A fan's drum-shaped head, of 0.8 mm steel and 360 mm across, must stop turning at 10 degrees nose-down and 90 degrees nose-up. From the tilt axis as datum, a 12 mm spacer stands on the axis, and a fixed 8 mm peg stands 14.5 mm straight below it; the peg comes from the support, 6 mm away from the drum, and ends 0.5 mm short of the drum. The part goes on the drum's side within that 6 mm and takes 540 N from the peg at either end; 30,000 a year are made.

The drum's 0.8 mm wall is too thin to meet the peg itself, so a separate plate does. It is 2.3 mm S235 steel, stamped and spot welded to the drum. The peg ends 0.5 mm short of the drum, so it bears on 1.8 mm of that thickness: 540 N over 1.8 x 8 mm is 38 MPa. Towards the support 3.7 mm stays free.

The plate is 36 x 34 mm with a 13 mm hole, which clears the spacer by 0.5 mm all round. The peg runs in a curved notch about the same centre, 9 mm wide, so it has 0.5 mm on each side and touches only at the ends. Those ends are placed so that the peg meets them exactly 100 degrees of travel apart.

The notch reaches 19 mm from the axis and breaks out through the plate's edge, which keeps the plate small. A band 3.5 mm wide remains between notch and hole. The corners at the notch's mouth are rounded to 1.2 mm.

CAD program (CadQuery, mm):

```python
"""Tilt stop."""

from math import cos, degrees, radians, sin
import cadquery as cq

TILT_DOWN, TILT_UP = -10, 90  # from level
SPACER_D = 12
STOP, STOP_T, STOP_HOLE = [(-18, 16, 8), (-18, -18, 17), (18, -18, 8), (18, 16, 8)], 2.3, SPACER_D + 1
PEG_D, PEG_R, PEG_PLAY = 8, 14.5, 0.5  # fixed to the support, the peg runs in the stop's notch


def polar(r, angle):
    return r * cos(radians(angle)), r * sin(radians(angle))


def upright_at(x, y):
    return cq.selectors.NearestToPointSelector((x, y, STOP_T / 2))


play = degrees(PEG_PLAY / PEG_R)
start, end = 270 - TILT_UP + play, 270 - TILT_DOWN - play
middle = (start + end) / 2
inner, outer = PEG_R - PEG_D / 2 - PEG_PLAY, PEG_R + PEG_D / 2 + PEG_PLAY

notch = (
    cq.Workplane("XY")
    .moveTo(*polar(inner, start))
    .threePointArc(polar(inner, middle), polar(inner, end))
    .tangentArcPoint(polar(outer, end), relative=False)
    .threePointArc(polar(outer, middle), polar(outer, start))
    .tangentArcPoint(polar(inner, start), relative=False)
    .close()
    .extrude(STOP_T)
)

stop = cq.Workplane("XY").polyline([c[:2] for c in STOP]).close().extrude(STOP_T)
for x, y, rounding in STOP:
    stop = stop.edges("|Z").edges(upright_at(x, y)).fillet(rounding)

stop = (
    stop.cut(notch)
    .edges("|Z")
    .edges(upright_at(*polar(PEG_R * 1.25, start)) + upright_at(*polar(PEG_R * 1.25, end)))
    .fillet(1.2)
    .faces(">Z")
    .workplane(origin=(0, 0, 0))
    .hole(STOP_HOLE)
)

result = stop
```
